Technicians change the front tip of our inspection probe by hand, often with cold fingers. I need the ring that pulls the tip against its seat and stays on the probe when the tip is off.

Measure from the seat. The tip's male thread, M10 x 0.5, lies 2.1 to 4.9 mm ahead of it. Behind the seat is a fixed flange, 9.3 mm across and 1.3 mm thick, on a 7.94 mm shank. The probe's neck begins 2.6 mm behind the seat. The ring can be put on from the shank's end before the shank is fixed in the neck.

A protective cap slides over everything; its bore is 17 mm wide here and narrows from 5.9 mm ahead of the seat. A 30 N pull across the tip, 15.6 mm ahead of the seat, tries to lever the joint open. Quantity: 3,000 a year.

Free-cutting brass C360, nickel plated, suits a fine thread that is turned by hand against a steel tip. It is a plain turned part.

An inward lip at the rear, 1.1 mm thick with an 8.2 mm bore, hooks behind the flange. It turns freely on the 7.94 mm shank, overlaps the flange by 0.55 mm and stays 0.2 mm clear of the neck. The joint would tilt on the flange's edge, 4.65 mm from the centre of the ring's pull, so the levering load is 30 x 15.6 / 4.65 = 100 N, only about 7 MPa if spread round the lip.

The ring is 7.5 mm long. It reaches 5.1 mm ahead of the seat, so it covers the tip's whole thread and still stops short of the cap's narrow part. An outside diameter of 12 mm leaves a 1 mm wall over the thread and ample room in the cap. The outside is diamond knurled for grip, with 0.5 mm chamfers at both ends.

The model, in FreeCAD:

```python
"""Nut. Diamond knurled; captive behind the fixed flange, it draws the tip against that flange.
X runs rearward from the nut's front end, which lies 5.1 mm ahead of the seat."""

import FreeCAD as App
import Part
from FreeCAD import Vector

THREAD_D = 10
NUT_D, NUT_L, NUT_CHAMFER = 12, 7.5, 0.5
NUT_LIP = 1.1
NUT_BORE = 8.2

origin = Vector(0, 0, 0)
axis = Vector(1, 0, 0)

lip = NUT_L - NUT_LIP
thread = Part.makeCylinder(THREAD_D / 2, lip, origin, axis)
bore = Part.makeCylinder(NUT_BORE / 2, NUT_L, origin, axis)
nut = Part.makeCylinder(NUT_D / 2, NUT_L, origin, axis)
rims = [e for e in nut.Edges if isinstance(e.Curve, Part.Circle)]
nut = nut.makeChamfer(NUT_CHAMFER, rims)
nut = nut.cut(thread).cut(bore)

result = nut
Part.show(result)
```
